Design the bearing for the knob end of a small stainless worm shaft, in a tilt stage worked by fingers.

- It sits in an aluminium block 10 mm thick with an 8 mm bore. Take the block's inner face as x = 0, positive into the block.
- Shaft: 5.95 mm diameter. It must keep at least 0.03 mm of play once everything is fitted.
- The shaft's 11.5 mm collar runs at x = -2 and pushes toward the block with up to about 290 N when the knob is forced against a stop.
- Between collar and block the part lies inside a 13.5 mm bore, and the block may be shifted 0.3 mm any way.
- Slow turning with light grease, re-greased about once a year.
- Two per product, 1,000 a year.

The shaft needs both a radial bearing and a thrust face, so this is a flanged bush, turned from phosphor bronze, which runs well on stainless steel at low speed.

The 12 mm flange is 2 mm thick and fills the space between collar and block. Thrust presses it against the block's face, so the press fit never has to hold it. The ring that bears on the block is about 63 mm², and 290 N on it makes 4.6 MPa. In the 13.5 mm bore the flange has 0.75 mm all round, enough for the 0.3 mm shift.

The body is 8.03 mm across for a press fit and 5 mm long, so with the flange the shaft is carried over 7 mm. Pressing can close the 6 mm bore by up to 0.02 mm, which still leaves 0.03 mm on the shaft. Seat, flange and bore are turned in one chucking, so the thrust face is square to the bore.

The part in OpenSCAD (millimetres):

```openscad
// Worm bush. Its z is the brief's x: 0 at the block's inner face, positive into the block.

$fn = 96;

PRESS = 0.03;
LEAD_IN = 0.3;
SHAFT_D = 6;
BUSH_D = 8;
BUSH_L = 5;
FLANGE_D = 12;
FLANGE_T = 2;

// Half section of the bush: (radius, z) corners, with a chamfer at either end.
module bush_outline() {
    bore_r = SHAFT_D / 2;
    bush_r = (BUSH_D + PRESS) / 2;
    flange_r = FLANGE_D / 2;

    polygon([
        [bore_r, -FLANGE_T],
        [flange_r - LEAD_IN, -FLANGE_T],
        [flange_r, -FLANGE_T + LEAD_IN],
        [flange_r, 0],  // the flange takes the thrust
        [bush_r, 0],
        [bush_r, BUSH_L - LEAD_IN],
        [bush_r - LEAD_IN, BUSH_L],
        [bore_r, BUSH_L]
    ]);
}

module bush() {
    rotate_extrude() bush_outline();
}

bush();
```
